Wire at up to 100 V is wound straight into the slots of a motor stator, and something must keep it off the iron.

- Slot, from the shaft axis: pole sides parallel, 4.5 mm off each pole's centre line; poles 45° apart; back flats at 37.3 mm, meeting in a 2 mm radius; shoes' back faces at 27.8 mm; mouth 2.8 mm wide; corners at the pole sides 0.8 mm radius.
- Stack length 123 mm.
- The winding needle works through the mouth, which must stay open.
- At each end a plastic insulator bridges the poles 2.2 mm above the stack. Its lips reach 3 mm into the slot, against the back.
- At least 1.5 mm along any surface from wire to iron.
- Stack temperature up to 120 °C.
- 160,000 a year.

The slot is crowded, so the insulation has to be thin. I use 0.25 mm polyester film, which stands about 130 °C, cut on a steel-rule die and folded hot over a form to the slot's outline. A moulded sleeve this thin would not fill over such a length.

One piece covers both pole sides and the back, and turns in behind the shoes with 4.9 mm legs. The legs stop 3.5 mm apart, just clear of the 2.8 mm mouth, so the needle doesn't catch them. The liner is 127 mm long and stands 2 mm out of the stack at each end. That gives the surface distance to the iron and still leaves 0.2 mm under the insulators. It needs no fixing of its own: the lips and then the wire press it against the slot.

CAD program (build123d, mm):

```python
"""Slot liner."""

from math import cos, radians, sin
from build123d import *

STACK_L = 123
POLES = 8
POLE_W = 9
HALF_POLE = 180 / POLES
ROTOR_D, AIR_GAP = 50, 0.1  # the rotor is ground between the shaft's centres, and the welded stator is honed
BORE_D = ROTOR_D + 2 * AIR_GAP
YOKE = 37.3  # from the axis to the flat back of the slots
SHOE_BACK, SLOT_MOUTH = 27.8, 2.8
SLOT_R, SLOT_BACK_R, SHOE_R = 0.8, 2, 0.4
LINER_T, LINER_LEG, LINER_CUFF = 0.25, 4.9, 2  # the liner stands proud of both stack faces: over 1.5 of creepage from wire to iron


def turned(point, angle):
    """A point of the plane, turned about the axis."""
    c, s = cos(radians(angle)), sin(radians(angle))
    return (point[0] * c - point[1] * s, point[0] * s + point[1] * c, *point[2:])


def corner_polygon(corners):
    """A sketch through corners (x, y, radius)."""
    with BuildSketch() as sketch:
        Polygon(*[c[:2] for c in corners], align=None)
        for radius in {c[2] for c in corners} - {0}:
            fillet([sketch.vertices().sort_by_distance(c[:2])[0] for c in corners if c[2] == radius], radius)
    return sketch.sketch


def slot_corners():
    """One winding slot, along +x, with its mouth opening into the bore."""
    foot = (SHOE_BACK - POLE_W / 2 * sin(radians(HALF_POLE))) / cos(radians(HALF_POLE))
    side = [(BORE_D / 2 - 1, -SLOT_MOUTH / 2, SHOE_R), (SHOE_BACK, -SLOT_MOUTH / 2, SHOE_R),
            turned((foot, POLE_W / 2, SLOT_R), -HALF_POLE), turned((YOKE, POLE_W / 2, SLOT_R), -HALF_POLE)]
    return side + [(YOKE / cos(radians(HALF_POLE)), 0, SLOT_BACK_R)] + [(x, -y, r) for x, y, r in reversed(side)]


def liner_corners():
    """The liner's outer face, which lies on the slot's walls."""
    walls = slot_corners()[2:-2]
    tip = walls[0][1] + LINER_LEG
    return [(SHOE_BACK, tip, 0), *walls, (SHOE_BACK, -tip, 0)]


corners = liner_corners()
with BuildPart() as liner:
    with BuildSketch():
        add(corner_polygon(corners))
        offset(amount=-LINER_T, mode=Mode.SUBTRACT)
        with Locations((SHOE_BACK, 0)):
            Rectangle(1, -2 * corners[0][1], mode=Mode.SUBTRACT)
    extrude(amount=STACK_L + 2 * LINER_CUFF)

result = liner.part
```
